- Job: a soft buffer in front of the end of a metal rail, beside the camera of a small drone.
- Datum: centre of the craft at ground level; nose toward -y, the craft's left is +x.
- The rail ends at y -53. It spans x 12.3 to 16.7, with rounded corners, and z 29.5 to 32.
- Behind that, at (14.5, -50.6), a 4.8 mm post ends at z 27, under the rail. An M2 screw passes from rail to post, inside a brass sleeve 3 mm across and 2.5 mm long.
- The camera's filter tilts beside it and reaches x 9.3. A hood over the camera, reaching x 11, comes down to z 32.4.
- Load: half of a 200 g craft's 50 g stop, about 50 N from the front.
- 5,000 a year.

A buffer must squash and recover, so I mould it in TPU.

The body stands 0.2 mm ahead of the rail and reaches y -60.3, with about 7 mm of soft material at the inner side and under 1 mm at the outer. In a hit it leans on the rail's end: 50 N / (4.4 x 2.5 mm) = 4.5 MPa at least. That will squash it locally, and its recovery needs a test.

Its inner face at x 11.3 leaves 2 mm to the filter. The top stops at z 32, just under the hood's lowest position, and slopes back at the front.

An ear reaches back between rail and post. It is 2.7 mm thick round a 2.5 mm sleeve, so the screw tightens on brass while the ear is squeezed by just 0.2 mm. The mould parts flat at z 29.5, level with the top of the ear, where the body is widest, and is fed at the ear.

The model, in CadQuery:

```python
"""Cheek left."""

import cadquery as cq

SLEEVE_D = 3
EAR_SLEEVE_L = 2.5
PLATE_Z, PLATE_T = 29.5, 2.5
PLATE_TOP = PLATE_Z + PLATE_T
FRONT_POST = (14.5, -50.6)
RAIL_END = -53
POST_D = 4.8
EAR_SQUEEZE = 0.2
EAR_Z = PLATE_Z - EAR_SLEEVE_L
CHEEK_IN, CHEEK_OUT, CHEEK_TIP, CHEEK_LOW = 11.3, 17, (12, -60.3), 23.2


def make_cheek_left():
    back, (x, y) = RAIL_END - 0.2, CHEEK_TIP

    def plan(z, short, less):
        points = [
            (CHEEK_IN + less, back - less),
            (CHEEK_OUT - less, back - less),
            (CHEEK_OUT - less, back - 0.8 + short / 6),
            (x, y + short + less),
            (CHEEK_IN + less, y + short + 1 + less),
        ]
        return cq.Wire.makePolygon([cq.Vector(*p, z) for p in points], close=True)

    cheek = cq.Workplane(
        obj=cq.Solid.makeLoft(
            [plan(CHEEK_LOW, 0, 0.1), plan(PLATE_Z, 0, 0), plan(PLATE_TOP, 2.6, 0.05)],
            True,
        )
    )
    under = (
        cq.Workplane("XZ")
        .polyline([(x, CHEEK_LOW), (CHEEK_OUT + 1, CHEEK_LOW), (CHEEK_OUT + 1, EAR_Z + 0.4)])
        .close()
        .extrude(70)
    )

    ear = FRONT_POST[1] + POST_D / 2
    ear_height = EAR_SLEEVE_L + EAR_SQUEEZE
    lug = (
        cq.Workplane("XY", origin=(x, back - 0.5, PLATE_Z - ear_height))
        .box(CHEEK_OUT - 0.1 - x, ear - (back - 0.5), ear_height, centered=False)
        .edges("|Z and >Y")
        .fillet(2.3)
    )
    sleeve = (
        cq.Workplane("XY", origin=(*FRONT_POST, PLATE_Z))
        .circle(SLEEVE_D / 2)
        .extrude(10, both=True)
    )
    return cheek.cut(under).union(lug).cut(sleeve)


result = make_cheek_left()
```
